We need a fastener between a cloth grass bag and its wire frame. Eleven of them sit round the bag's mouth, so the mower programme uses 1,100,000 a year. The frame is 8 mm round steel wire. Its straight runs are 276 mm along the bottom, where three clips go, and 105 mm on each half of the top, with one clip each. The side runs are longer than 160 mm and take one or two each.

The cloth is 0.5 mm polyester and is sewn to the clip on an ordinary machine, which wants a flat margin of at least 10 mm. The clip is put on the wire by hand, without tools, and must not come off when the bag is shaken out. A full bag weighs 100 N; assume that one clip may take a third of it. Grass juice and sun are normal.

At over a million a year this should be one constant section, cut to length. I extrude a J strip in UV-stabilised polypropylene, 1.3 mm thick, which a needle passes easily. The plain grade would turn brittle in the sun, and the lip would crack.

The hook has a 4 mm inside radius and wraps the wire by 213°. Its mouth is 7.25 mm high for the 8 mm wire, so the lip springs by 0.75 mm and snaps shut. The flange leaves the hook along a tangent, 14 mm long for the seam. The cloth therefore pulls the closed side of the hook against the wire, and a heavier bag seats it harder.

With 33 N on one clip, the pull acts 4.65 mm beside the wire's centre. That bends the strip to 33 × 4.65 / 25 = 6 MPa, well within polypropylene's strength.

Length is 90 mm. Three clips with 2 mm gaps take 274 of the 276 mm at the bottom, and one fits each half of the top.

The part in OpenSCAD (millimetres):

```openscad
// Bag clip.

$fn = 96;

BAG_WIRE = 8;
// J strips, sewn round the bag's mouth, snap on its frame
CLIP = 1.3;
CLIP_LONG = 90;
CLIP_FLANGE = 14;
CLIP_WRAP = 213;
CLIP_R = BAG_WIRE / 2 + CLIP;

function polar(r, angle, about = [0, 0]) = about + r * [cos(angle), sin(angle)];

function arc(r, from, to, about = [0, 0]) =
    let (n = ceil($fn * abs(to - from) / 360))
    [for (i = [0 : n]) polar(r, from + (to - from) * i / n, about)];

// A hook round the wire, and the flange along +x that the cloth is sewn to.
module clip_profile() {
    r = BAG_WIRE / 2;
    end = 90 + CLIP_WRAP;
    step = 360 / $fn;
    polygon(concat(
        [[CLIP_FLANGE, r], [CLIP_FLANGE, CLIP_R]],
        arc(CLIP_R, 90, end),
        // the round tip, between the ends of the two long arcs
        arc(CLIP / 2, end + step, end + 180 - step, about = polar(r + CLIP / 2, end)),
        arc(r, end, 90)
    ));
}

linear_extrude(height = CLIP_LONG, center = true)
    clip_profile();
```
